The moving jaw of a carton gripper is a 6 mm aluminium sheet, 660 mm wide, pressed by a 600 mm wide pad with 1.06 kN. Four upright ribs stand on its back, 6 mm thick and 26 mm deep, at 219 and 281 mm to each side of the middle. Two level ribs, 110 mm apart behind the pad, must keep the sheet from bowing between them; the uprights have notches for these, 13.2 mm deep from their free edge. Posts of the gripper pass by on both sides, 335 mm from the middle. Count on 3,000 a year.

Crossing ribs must pass through each other, so each gives up half its depth. This one has four notches from the jaw's side, 13.2 mm deep and 6.2 mm wide, and drops over the uprights. They hold it square for welding, without a jig.

It is 6 mm 5052-H32, laser-cut, the same depth as the uprights, and 652 mm long. That leaves 4 mm of jaw at each end for the weld and 9 mm to the posts. The ends slope down to 6 mm over 30 mm, so the stiffness fades out instead of stopping at a hard corner.

Each rib takes half the pad's load over the 438 mm between the inner uprights, 21 N m at most. Even if that acted at a notch, with 100 mm of sheet as the rib's flange, it would give only about 15 MPa.

CAD program (build123d, mm):

```python
"""Jaw cross rib."""

from typing import NamedTuple
from build123d import *

RAIL_Y = 250
JAW = 6
JAW_HALF = 330
GUSSETS_Y = (RAIL_Y - 31, RAIL_Y + 31)
STIFFENER = 26
SIDES = (-1, 1)


def outline(points, radius=0, z=0):
    face = Face(Wire.make_polygon([(x, y, z) for x, y in points]))
    face = face if face.normal_at().Z > 0 else Face(Wire.make_polygon([(x, y, z) for x, y in points[::-1]]))
    return face.fillet_2d(radius, face.vertices()) if radius else face


def oblong(width, height, radius=0, x=0, y=0, z=0):
    return outline([(x + a * width / 2, y + b * height / 2) for a, b in ((-1, -1), (1, -1), (1, 1), (-1, 1))], radius, z)


class Pad(NamedTuple):
    """A machined face of a casting, within diameter d round its place; spigot: (diameter, height) left standing on it."""
    name: str
    place: Location
    d: float
    hole: float = 0
    spigot: tuple = ()


def machine(*features):
    """Cuts seats and holes out of the piece that is being built."""
    for feature in features:
        if not isinstance(feature, Pad):
            with Locations(*feature.places):
                add(Solid.revolve(feature.sketch().rotate(Axis.Z, 100), 360, Axis.Z), mode=Mode.SUBTRACT)


class Plate(NamedTuple):
    """Cut from sheet, on z = 0: its outline, what is cut out of it, and what is drilled afterwards."""
    thick: float
    shape: Face
    cutouts: list = ()
    holes: list = ()


def halved_rib(start, end, crossings, edge):
    """Stands on x = 0 and runs along y, its ends sniped; notched half through from that edge at each crossing."""
    plan = outline([(0, start), (JAW, start), (STIFFENER, start + 30), (STIFFENER, end - 30), (JAW, end), (0, end)])
    return (plan - [oblong(STIFFENER + 0.4, JAW + 0.2, 0, edge, y) for y in crossings]).face()


CROSS_RIB_SHEET = Plate(JAW, halved_rib(4 - JAW_HALF, JAW_HALF - 4, [side * y for y in GUSSETS_Y for side in SIDES], 0))
sheet = CROSS_RIB_SHEET

with BuildPart() as piece:
    extrude(sheet.shape, sheet.thick)
    for cutout in sheet.cutouts:
        extrude(cutout, sheet.thick, dir=(0, 0, 1), mode=Mode.SUBTRACT)
    machine(*sheet.holes)

result = piece.part
```
